A 22 kg battery stands in a tug between two steel spines and must stay down when the tug is jolted.

- Heights are from the floor. The battery's top is at 291 and 160 wide. The spines' flanges have their tops at 295 and run from 84 to 116 on either side of the middle.
- M6 nuts are fixed in the flanges, 104 to each side.
- A foam pad lies between this part and the battery.
- Lifting straps stand on the battery, their near edges 45 ahead of and behind the clamp's line.
- The deck's underside is at 317.
- Upward jolt: 2 g.
- It is taken off, from above, at every change of battery.

One per tug, 200 a year.

A flat bar across both flanges is enough. At 2 g the battery pushes up with 22 x 9.81 x 2 = 432 N. Taken at the middle of the 208 mm between screws, that is 22.4 N m. A section of 40 x 6 mm then sees 94 MPa, well inside S235.

The bar is 232 mm long, level with the flanges' outer edges, and 40 mm wide, so hands and straps have room on both sides. Its underside rests on the flanges 4 mm above the battery, and the pad fills that gap. The screws therefore clamp steel on steel and cannot crush the case.

It is laser-cut with 6 mm corner radii and two 6.6 mm holes. Tumbling takes the edges off before powder coating.

The part in CadQuery (millimetres):

```python
"""Battery clamp. Its underside lies on z = 0, which is 295 above the floor."""

import cadquery as cq

SPINE_FLANGE = 116
SPINE_HOLE_X = 104
TOP_T = 6
CLAMP_W = 40
CLEARANCE = {3: 3.4, 4: 4.5, 5: 5.5, 6: 6.6, 8: 9, 10: 11}
SIDES = (-1, 1)

clamp = (
    cq.Workplane("XY")
    .box(2 * SPINE_FLANGE, CLAMP_W, TOP_T, centered=(True, True, False))
    .edges("|Z")
    .fillet(6)
    .faces(">Z")
    .workplane(origin=(0, 0, TOP_T))
    .pushPoints([(s * SPINE_HOLE_X, 0) for s in SIDES])
    .hole(CLEARANCE[6])
)

result = clamp
```
